A camera looks out of a robot's white ball head through a tinted window. Design the front shell of that 130 mm ball. All sizes are from the ball's centre, in mm, with the ear axis level.

- Window: a dome of 65 radius, 1.6 thick and 70 across, bonded flush. Its axis points forward and 8 degrees up.
- Camera: lens front at 52, tilting about the ear axis from 15 degrees down to 30 up. Keep at least 30 degrees clear beyond the lens axis at both ends.
- Rear shell: the seam plane holds the ear axis and leans 33 degrees back. A lip, 127 in outside diameter, stands 2.6 ahead of that plane. Leave a visible gap of 0.6.
- Ear rings, half on each shell: foot at 61, bore 48.3; the underside of a bar at 68 takes a 2.2 screw 9 ahead of the seam.
- Other contents stay within 58.
- 10,000 a year, wiped clean.

The window needs a seat that takes glue but not the camera's view. A ledge 1.6 mm thick carries it from inside, set back by the window's thickness and 0.1 mm for the bond, so the faces end flush. The ledge is about 4 mm wide and leaves an opening of 61 mm. With the camera fully down, its edge still lies 33 degrees from the lens axis, seen from the lens front.

The edge at the seam starts 0.6 mm ahead of the plane and has a recess 2.6 mm deep from that plane. The rear shell's lip meets its end, so the gap comes out even without adjustment.

Half of each ear's bead and one screw boss per side are moulded on. The ear rings then hold this shell, and no screw shows on the face.

ABS with a 2.5 mm wall is injection moulded and drawn square to the seam, with two slides for the ears' seats.

The model, in CadQuery:

```python
"""Front head shell."""

import math
import cadquery as cq

DRAFT, LEAST_DRAFT = 1, 0.75  # ribs and bosses; flat seats and pilot holes
SMALL_L = 6.5
SMALL_PILOT = 1.7
SMALL_BOSS = 4.6
TAPE = 0.1
HEAD_R = 65
HEAD_WALL = 2.5
SEAM_LEAN, SEAM_GAP = 33, 0.6  # the seam's plane leans back from upright
LIP_H, LIP_T, LIP_PLAY = 2.6, 1, 0.45
VISOR_UP = 8
VISOR_ANGLE = 33
VISOR_T = 1.6
LEDGE_ANGLE = 29.5
LEDGE_T = 1.6
PLINTH_R, PLINTH_X, HOOP_R, HOOP_X = 27.8, 61, 24, 62.2  # the white bead under an ear, and its spigot
RING_R = 26.4
BAR_X = 68
BAR_T = 2
EAR_SCREW = 9
FAR = 300  # past every piece


def tan(degrees):
    return math.tan(math.radians(degrees))


def polar(r, degrees):
    return r * math.cos(math.radians(degrees)), r * math.sin(math.radians(degrees))


def post(d, length, draft=DRAFT):
    """A drafted boss or pin. Its tip, d across, lies at z = 0, and it grows toward -z."""
    cone = cq.Solid.makeCone(d / 2, d / 2 + length * tan(draft), length, cq.Vector(0, 0, 0), cq.Vector(0, 0, -1))
    return cq.Workplane(obj=cone).rotate((0, 0, 0), (0, 0, 1), 45)


def pilot(d, depth):
    """A cored hole for a thread-forming screw. Its mouth lies at z = 0, and it narrows toward -z."""
    return post(d, depth, -LEAST_DRAFT)


def turned(points):
    """The solid of revolution about z with this outline of (radius, z)."""
    return cq.Workplane("XZ").polyline(points).close().revolve(360, (0, 0), (0, 1))


def ear_seats(shell):
    """Adds the beads and bosses that the ears sit on to a head shell."""
    middle = HEAD_R - HEAD_WALL / 2
    toe = PLINTH_R + 0.9
    bead = turned([
        (toe, math.sqrt(middle**2 - toe**2)),
        (RING_R + 0.4, PLINTH_X),
        (HOOP_R, PLINTH_X),
        (HOOP_R - 0.3, HOOP_X),
        (math.sqrt(middle**2 - HOOP_X**2), HOOP_X),
    ]).rotate((0, 0, 0), (0, 0, 1), 45)
    boss = post(SMALL_BOSS, BAR_X - HOOP_X - 1, 2)
    hole = pilot(SMALL_PILOT, SMALL_L - BAR_T + 0.5)
    for way in (1, -1):
        screw = (-way * EAR_SCREW, 0, BAR_X)
        turn = ((0, 0, 0), (0, 1, 0), way * 90)
        shell = (
            shell.union(bead.rotate(*turn))
            .union(boss.translate(screw).rotate(*turn))
            .cut(hole.translate(screw).rotate(*turn))
        )
    return shell


inner, ledge = HEAD_R - HEAD_WALL, HEAD_R - VISOR_T - TAPE
rim, lip, root = 90 - VISOR_ANGLE, 90 - LEDGE_ANGLE, 88 - VISOR_ANGLE
hollow = (
    cq.Workplane("YZ")  # with the visor's opening and ledge
    .moveTo(*polar(HEAD_R, -60))
    .threePointArc(polar(HEAD_R, 0), polar(HEAD_R, rim))
    .lineTo(*polar(ledge, rim))
    .threePointArc(polar(ledge, (rim + lip) / 2), polar(ledge, lip))
    .lineTo(*polar(ledge - LEDGE_T, lip))
    .threePointArc(polar(ledge - LEDGE_T, (root + lip) / 2), polar(ledge - LEDGE_T, root))
    .lineTo(*polar(inner, root - 1))
    .threePointArc(polar(inner, 0), polar(inner, -60))
    .close()
    .revolve(360, (0, 0), (0, 1))
    .rotate((0, 0, 0), (1, 0, 0), SEAM_LEAN - VISOR_UP)
)
shell = (
    ear_seats(hollow)
    .cut(cq.Workplane("XY", origin=(0, 0, SEAM_GAP)).rect(FAR, FAR).extrude(-FAR))
    .cut(post(2 * (inner + LIP_T + LIP_PLAY) - 0.1, LIP_H).translate((0, 0, LIP_H)))  # takes the rear shell's lip
)

result = shell
```
